A swivel pin for the front caster of a floor robot, 60,000 a year. Measure heights from the underside of the caster fork's plate.

What it joins:
- the acetal fork, bored 3.92 mm from 0 to 4 mm, in which it sits tight;
- the robot's plastic floor, bored 4.2 mm from 4 to 13 mm, in which it turns freely.

What it does:
- when the robot stands, the fork's top bears on the floor piece, so the pin only guides;
- when the robot is picked up, fork and roller hang on it and must not drop out;
- a sideways knock as large as the robot's weight, 31 N, may hit the roller's axle at -12 mm.

Room: a roller of 10 mm radius turns below, its axle at -12 mm and 6 mm off the pin's axis. A circuit board's solder legs begin at 17.5 mm. The pin is fitted from below and must come out again for service. Floors may be damp.

The knock sets the strength. It bends the pin where it enters the floor piece, 16 mm above the roller's axle: 31 x 16 = 496 N mm on a 4 mm round, or about 79 MPa. Plain low-carbon steel is enough.

A round pin with a flat head is a natural cold-headed part. Head, shank and tip are formed from wire without chips; only the clip's groove, which heading cannot form, is cut afterwards, before plating. At 60,000 a year this is cheaper than turning the whole pin. C10C heads easily, and zinc plating protects it from damp.

The 7 mm head lies under the fork's plate and carries it when the robot is lifted. It is 1.4 mm high, so the roller passes below it. The 4 mm shank is 0.08 mm larger than the fork's hole and 0.2 mm smaller than the floor's: tight in one, free in the other.

Above the floor piece, a 3.2 mm groove from 13.2 to 13.85 mm takes a standard retaining clip, which pulls off for service. The tip is chamfered for entry and ends at 15.5 mm, under the board.

CAD program (build123d, mm):

```python
"""Caster stem."""

from build123d import *

STEM_D, STEM_HEAD_D, STEM_HEAD_H, STEM_L, STEM_GROOVE_D, STEM_GROOVE = 4, 7, 1.4, 15.5, 3.2, (13.2, 13.85)  # groove for DIN 6799 3.2
HERE = ((0, 0),)


def figure(*points):
    """A polygon; a third number at a corner is its radius."""
    with BuildSketch() as outline:
        Polygon(*[corner[:2] for corner in points], align=None)
        for x, y, r in [corner for corner in points if len(corner) == 3]:
            fillet(outline.vertices().sort_by_distance((x, y, 0))[0], r)
    return outline.sketch


def turned(profile, spots=HERE, mode=Mode.ADD, arc=360):
    """A profile of (radius, height) revolved at each spot; less than a full turn is centred on -y."""
    half = (Plane.XZ if arc == 360 else Plane.XZ.rotated((0, 0, -90 - arc / 2))) * figure(*profile)
    body = revolve(half.faces(), Axis.Z, arc, mode=Mode.PRIVATE)
    with Locations(*spots):
        add(body, mode=mode)


r, (low, high) = STEM_D / 2, STEM_GROOVE
with BuildPart() as stem:
    turned([(0, -STEM_HEAD_H), (STEM_HEAD_D / 2 - 0.3, -STEM_HEAD_H), (STEM_HEAD_D / 2, 0.3 - STEM_HEAD_H), (STEM_HEAD_D / 2, 0), (r, 0), (r, low), (STEM_GROOVE_D / 2, low),
            (STEM_GROOVE_D / 2, high), (r, high), (r, STEM_L - 0.4), (r - 0.4, STEM_L), (0, STEM_L)])

result = stem.part
```
